- Job: gives a twin ultrasonic sensor a flat place on the right front corner of a patrol robot.
- Datum: the sensor's centre, 158 mm right of the centreline and 484 mm above the road, on the nose's sloping front. The slope faces forward and 20° downward.
- Nose shell: 3 mm thick and painted. It is flat below and inboard of the datum, but upward and outward it runs into the rounded corner. 31 mm outboard and 17 mm up the slope, the skin has fallen about 16 mm behind the flat. The edge between the flat and the corner is rounded to 8 mm.
- The shell has two 18.2 mm holes, 26 mm apart across the robot.
- Sensor: a 54 × 28 mm plate with rounded ends, sealed down flat. Two 18 mm probes, 26 mm apart, reach 16 mm back.
- Rain, stones and car washes; no load.
- 20 a year.

The sensor's plate must lie flat, and the skin does not. The seat is therefore a wedge. Its front is a plane 2 mm above the slope, and its back copies the nose with a 0.2 mm glue line. Along the nose's rounded edge the seat's back is sharp, so the glue line opens to about 0.4 mm there and needs a gap-filling adhesive. The seat is under 2 mm thick at the lower inner corner and grows to about 16 mm at the upper outer corner.

A back like that, for 20 pieces a year, is a job for powder printing. PA12 takes filler and paint, so the seat can match the nose.

The face is 62 × 34 mm. Its corners have 6 mm radii and its front edge a 1 mm chamfer, which leaves a flat 2 to 3 mm wide round the sensor's plate for a bead of sealant.

Two 18.4 mm holes run straight through, square to the face, so the probes pass on into the shell's holes. The seat is bonded on.

The part in FreeCAD (millimetres):

```python
"""Right sonar seat, drawn in its place on the robot.

x is forward, y to the robot's left and z up, from the road midway between the axles. The sensor's centre on the slope is at (592.2, -158, 484).
"""

import math
import FreeCAD as App
import Part
from FreeCAD import Vector

BOND = 0.2
BELT = (-590, 30, 600, 356, 3.6, 3)
NOSE_LINE = [(600, 505), (553, 378)]  # x, z down the nose
SONAR_PITCH, SONAR_D = 26, 18
NOSE_SONAR = (158, 484)  # y and z on the nose
SONAR_SEAT = (62, 34, 2)  # width, height, and how far it stands off the nose's slope
Y, Z = Vector(0, 1, 0), Vector(0, 0, 1)


def spot(z, turn):
    """The point of the skin at height z and bearing turn (degrees from the front)."""
    rear, widest, front, half, n_front, n_rear = BELT
    c, s = math.cos(math.radians(turn)), math.sin(math.radians(turn))
    n, reach = (n_front, front - widest) if c > 0 else (n_rear, widest - rear)
    r = (abs(c) ** n + abs(s) ** n) ** (-1 / n)
    return Vector(widest + reach * r * c, half * r * s, z)


def outward(z, turn):
    return (spot(z, turn + 0.5) - spot(z, turn - 0.5)).cross(Z).normalize()


def ring(z, inset=0):
    """The outline at height z of a surface that lies inset under the skin."""
    points = [spot(z, turn) - outward(z, turn) * inset for turn in range(180, 540, 6)]
    curve = Part.BSplineCurve()
    curve.interpolate(Points=points, PeriodicFlag=True, Parameters=[float(i) for i in range(len(points) + 1)])
    return Part.Wire([curve.toShape()])


def band(z0, z1, inset=0):
    return Part.Face(ring(z0, inset)).extrude(Vector(0, 0, z1 - z0))


def nose_facet(y, z):
    """The placement on the nose's slope under the band, with z outward and x along the robot's y."""
    (x0, z0), (x1, z1) = NOSE_LINE
    normal = Vector(z0 - z1, 0, x1 - x0).normalize()
    origin = Vector(x0 + (x1 - x0) * (z - z0) / (z1 - z0), y, z)
    return App.Placement(origin, App.Rotation(Y, normal.cross(Y), normal, "ZXY"))


def make_right_sonar_seat():
    """A flat pad for a sensor, where the nose's slope runs into its corner."""
    width, height, rise = SONAR_SEAT
    place = nose_facet(-NOSE_SONAR[0], NOSE_SONAR[1]).toMatrix()

    # The pad, with the slope at z = 0
    seat = Part.makeBox(width, height, 24, Vector(-width / 2, -height / 2, rise - 24))
    corners = [e for e in seat.Edges if abs(e.CenterOfMass.z - (rise - 12)) < 0.01]
    seat = seat.makeFillet(6, corners)
    rim = [e for e in seat.Edges if e.CenterOfMass.z > rise - 0.01]
    seat = seat.makeChamfer(1, rim)
    for side in (1, -1):
        start = Vector(side * SONAR_PITCH / 2, 0, rise)
        seat = seat.cut(Part.makeCylinder((SONAR_D + 0.4) / 2, 24, start, Vector(0, 0, -1)))
    seat = seat.transformed(place)

    # The body behind the pad: under the slope and inside the band
    under_slope = Part.makeBox(100, 60, 30 + BOND, Vector(-50, -30, -30)).transformed(place)
    hull = band(130, 615, -BOND).common(under_slope)
    return seat.cut(hull)


result = make_right_sonar_seat()
Part.show(result)
```
